We need the grip for a hand crank that raises the knee of a milling machine, 2,500 a year. It stands on the crank's outer end, parallel to the axis of rotation, on a flat seat about 27 mm across with an M10 thread 18 mm deep in a 19 mm thick boss. One hand pushes with up to 100 N, about 50 mm out from the seat, and has to go round and round without being pinched or chafed, often with oil and iron dust on the palm.

The grip is one solid piece screwed tight into the crank, and the palm slides round it. That asks for a smooth surface, so it is turned from free-cutting steel, polished and chrome plated.

It stands 93 mm out, room for a whole hand. An 18 mm collar sits on the crank; beyond it the grip narrows to about 12 mm and swells to 26.5 mm some 70 mm out, so that an oily hand doesn't slide off the end. The end is rounded.

The M10 shank is 15 mm long and stays within the 19 mm boss. Below the collar a 3 mm undercut lets the thread run out, so the collar seats fully. This is the weakest section, 7.8 mm across: 100 N x (50 + 3) mm = 5.3 N m gives about 114 MPa in bending, even if the collar took no share. The steel carries that comfortably.

The model, in FreeCAD:

```python
"""Crank handle."""

import FreeCAD as App
import Part
from FreeCAD import Vector
from math import sin, tan

ORIGIN, Z = Vector(0, 0, 0), Vector(0, 0, 1)
PITCH = {3: 0.5, 4: 0.7, 5: 0.8, 6: 1, 8: 1.25, 10: 1.5, 12: 1.75, 16: 2}


def outline(points):
    """A face in the XZ plane through corners (r, z) or (r, z, radius)."""
    spots, turns = [Vector(p[0], 0, p[1]) for p in points], []
    for k, p in enumerate(points):
        here = spots[k]
        if len(p) < 3 or not p[2]:
            turns.append([here])
            continue
        back = (spots[k - 1] - here).normalize()
        on = (spots[(k + 1) % len(spots)] - here).normalize()
        half = back.getAngle(on) / 2
        middle = (back + on).normalize()
        turns.append([here + back * (p[2] / tan(half)), here + middle * (p[2] / sin(half) - p[2]), here + on * (p[2] / tan(half))])
    edges = []
    for turn, following in zip(turns, turns[1:] + turns[:1]):
        if len(turn) == 3:
            edges.append(Part.Arc(*turn).toShape())
        if (turn[-1] - following[0]).Length > 1e-6:
            edges.append(Part.LineSegment(turn[-1], following[0]).toShape())
    return Part.Face(Part.Wire(edges))


def oblong(us, vs):
    return [(us[0], vs[0]), (us[1], vs[0]), (us[1], vs[1]), (us[0], vs[1])]


def turned(profile):
    """Revolves corners (r, z) or (r, z, radius)."""
    return outline(profile).revolve(ORIGIN, Z, 360)


def thread_relief(d, shoulder, side):
    """The undercut of a thread along z, on that side of its shoulder."""
    pitch = PITCH[d]
    return turned(oblong((round(d / 2 - 0.75 * pitch, 1), d / 2), sorted((shoulder, shoulder + side * 2 * pitch))))


p = turned([(0, -15), (4, -15), (5, -14), (5, 0), (9, 0), (9, 4), (6, 14, 20), (7, 34, 60), (14, 72, 28), (8, 92, 6), (0, 93)])
p = p.cut(thread_relief(10, 0, -1)).removeSplitter()

result = p
Part.show(result)
```
